- Job: a lengthwise member at floor level in the frame of a two-wheeled hand cart.
- Datum: the axis of the cross tube at the handle end. All positions run along the rail from there.
- At 0 and at 807 mm it ends against 19 mm round steel tubes that cross it at right angles, on the same level.
- At 185 and 665 mm, 19 mm cross tubes meet its inner side; they carry the deck.
- At 74 mm a 19 mm upright stands on it.
- At 487 mm a wheel plate, 70 mm long and 4 mm thick, meets its underside.
- Load: up to 265 N upward at the wheel plate, reacted by the deck's cross tubes.
- Used indoors, with occasional spilt water.
- Two are needed a year.

The rail is a straight beam between two round tubes, so I saw it from 19 × 1.2 mm mild steel tube, the size of its neighbours, and weld it in.

The worst bending is at the wheel plate, between the cross tubes 480 mm apart: 265 N × 302 × 178 / 480 = 29.7 N m. The section modulus is 281 mm³, which gives 106 MPa against a yield of 235 MPa. I leave the tube undrilled, so that holds along its length.

Each end is notched to a 19 mm circle and fits round the tube that it meets. The notched lips stop 4 mm short of that tube's axis. Carried on to the axis they would thin to a knife edge and burn away in welding. The sawn length is therefore 807 − 2 × 4 = 799 mm. Paint goes on after welding, with the rest of the frame.

CAD program (OpenSCAD, mm):

```openscad
// Floor rail. It runs along x, and its middle is the origin; the axis of the cross tube at the handle end, from which the brief measures, lies at x = -403.5.

$fn = 96;

SIDES = [-1, 1];
TUBE = 19;
TUBE_WALL = 1.2;
NOTCH_LAND = 4;  // a notched tube ends this far short of the axis that it meets
NOSE_X = -425;
TAIL_X = 382;

span = TAIL_X - NOSE_X;

module tube() {
    difference() {
        rotate([90, 0, 90])
            linear_extrude(span - 2 * NOTCH_LAND, center = true)
                difference() {
                    circle(TUBE / 2);
                    circle(TUBE / 2 - TUBE_WALL);
                }
        for (side = SIDES)
            translate([side * span / 2, 0, 0])
                rotate([90, 0, 0])
                    cylinder(d = TUBE, h = 2 * TUBE, center = true);
    }
}

tube();
```
